- Purpose: drives the turning table of a welding positioner.
- Datum: the table's axis and the top face of the spindle's flange.
- Spindle flange: 120 mm diameter, 15 mm thick, below the datum. A 60 mm pilot rises from it. It has six M10 threads on a 92 mm circle and a 10 mm dowel on the same circle, midway between two of them.
- A hub of 120 mm diameter is clamped on top; its underside is 12 mm above the datum.
- A fixed bearing housing, 116 mm across, ends 19 mm below the datum.
- Pinion: module 3, 17 teeth, 20 degrees, 160.5 mm from the axis. Its teeth run from 19 mm below to 13 mm above the datum.
- Torque 441 N m, 1,200 N m at the drive's limit; 1.2 rpm.
- Open mesh in adhesive grease.
- 40 a year.

Centres of 160.5 mm and a 17-tooth pinion give 90 teeth. At the drive's limit the tooth force is 1,200 / 0.135 = 8.9 kN. On a 30 mm face that is about 8,900 / (30 × 3 × 0.44) = 225 MPa, so I use quenched and tempered 42CrMo4. The blank is turned from a sawn disc and hobbed from its bore.

The clamped web may be only 12 mm thick, but the teeth need 30 mm. The rim therefore hangs down round the spindle's flange, with a 240 mm recess inside it. About 11 mm of metal remains under the teeth.

The 60 mm bore centres the gear. The dowel stands in a 12 × 10 mm radial slot, so it fixes the angle without fighting the bore. Eight 40 mm holes take nearly 1 kg out of the web.

The model, in CadQuery:

```python
"""Table gear. Centred by its bore on the spindle's pilot, and clocked by the dowel in a radial slot.

z = 0 is the rim's lower face, 18 mm below the top face of the spindle's flange; z points up to the hub.
"""

from math import acos, asin, cos, degrees, hypot, pi, radians, sin, tan
import cadquery as cq

CLEAR = {4: 4.5, 5: 5.5, 6: 6.6, 8: 9, 10: 11, 12: 13.5}
LEAD = 1  # lead-in chamfer of seats and bores
DOWEL_D = 10
DOWEL_SLOT_L = 12
HUB_PCD = 92
PILOT_D = 60
HUB_DOWEL_ANGLE = 30
TABLE_MODULE, GEAR_TEETH, TABLE_BACKLASH = 3, 90, 0.08  # backlash off each gear
GEAR_W = 30
GEAR_WEB = 12
GEAR_RECESS_D = 240
GEAR_HOLE_D, GEAR_HOLE_PCD = 40, 184


def polar(r, angle):
    return (r * cos(radians(angle)), r * sin(radians(angle)))


def bolt_circle(pcd, count, start=0):
    return [polar(pcd / 2, start + k * 360 / count) for k in range(count)]


def chamfered(corners):
    """The points of a half section (r, z); a third number chamfers that corner."""
    points = []
    for k, (r, z, *size) in enumerate(corners):
        for other in (corners[k - 1], corners[(k + 1) % len(corners)]) if size else ():
            share = size[0] / hypot(other[0] - r, other[1] - z)
            points.append((r + (other[0] - r) * share, z + (other[1] - z) * share))
        points += [] if size else [(r, z)]
    return points


def gear_outline(module, teeth, backlash):
    """Involute teeth of 20 degrees with the hob's root fillet, the first on +x."""
    pitch_r, pressure = module * teeth / 2, radians(20)
    base_r, tip_r, root_r = pitch_r * cos(pressure), pitch_r + module, pitch_r - 1.25 * module
    foot_r = root_r + 0.35 * module
    start_r = max(base_r, foot_r)

    def half_tooth(r):
        roll = acos(min(base_r / r, 1))
        return degrees((pi * module / 2 - backlash) / (2 * pitch_r) + tan(pressure) - pressure - tan(roll) + roll)

    def at(r, angle):
        return cq.Vector(*polar(r, angle))

    radii = [start_r + (tip_r - start_r) * (k / 5) ** 1.5 for k in range(6)]
    half_foot = degrees(asin(start_r * sin(radians(half_tooth(start_r))) / foot_r))
    half_root = half_foot + degrees(0.33 * module / root_r)
    edges = []
    for k in range(teeth):
        middle, following = k * 360 / teeth, (k + 1) * 360 / teeth
        for side in (-1, 1):
            foot = at(foot_r, middle + side * half_foot)
            flank = [cq.Edge.makeTangentArc(at(root_r, middle + side * half_root), at(1, middle + side * (half_root - 90)), foot)]
            if foot_r < start_r:
                flank.append(cq.Edge.makeLine(foot, at(start_r, middle + side * half_tooth(start_r))))
            flank.append(cq.Edge.makeSpline([at(r, middle + side * half_tooth(r)) for r in radii]))
            if side < 0:
                edges += flank
                edges.append(cq.Edge.makeThreePointArc(*(at(tip_r, middle + s * half_tooth(tip_r)) for s in (-1, 0, 1))))
            else:
                edges += flank[::-1]
        edges.append(cq.Edge.makeThreePointArc(*(at(root_r, a) for a in (middle + half_root, (middle + following) / 2, following - half_root))))
    return cq.Wire.assembleEdges(edges)


HUB_HOLES, HUB_DOWEL = bolt_circle(HUB_PCD, 6), polar(HUB_PCD / 2, HUB_DOWEL_ANGLE)
GEAR_R = TABLE_MODULE * (GEAR_TEETH + 2) / 2
GEAR_SECTION = [(PILOT_D / 2, GEAR_W - GEAR_WEB, LEAD), (GEAR_RECESS_D / 2 - 4, GEAR_W - GEAR_WEB), (GEAR_RECESS_D / 2, GEAR_W - GEAR_WEB - 4), (GEAR_RECESS_D / 2, 0, LEAD),
                (GEAR_R, 0, LEAD), (GEAR_R, GEAR_W, LEAD), (PILOT_D / 2, GEAR_W, LEAD)]
GEAR_HOLES = bolt_circle(GEAR_HOLE_PCD, 8)

teeth = cq.Workplane("XY").add(gear_outline(TABLE_MODULE, GEAR_TEETH, TABLE_BACKLASH)).toPending().extrude(GEAR_W)

gear = (
    cq.Workplane("XZ")
    .polyline(chamfered(GEAR_SECTION))
    .close()
    .revolve(360, (0, 0, 0), (0, 1, 0))
    .copyWorkplane(cq.Workplane("XY"))
    .pushPoints(HUB_HOLES)
    .circle(CLEAR[10] / 2)
    .cutBlind(GEAR_W)
    .pushPoints([HUB_DOWEL])
    .slot2D(DOWEL_SLOT_L, DOWEL_D, HUB_DOWEL_ANGLE)
    .cutBlind(GEAR_W)
    .pushPoints(GEAR_HOLES)
    .circle(GEAR_HOLE_D / 2)
    .cutBlind(GEAR_W)
    .intersect(teeth)
)

result = gear
```
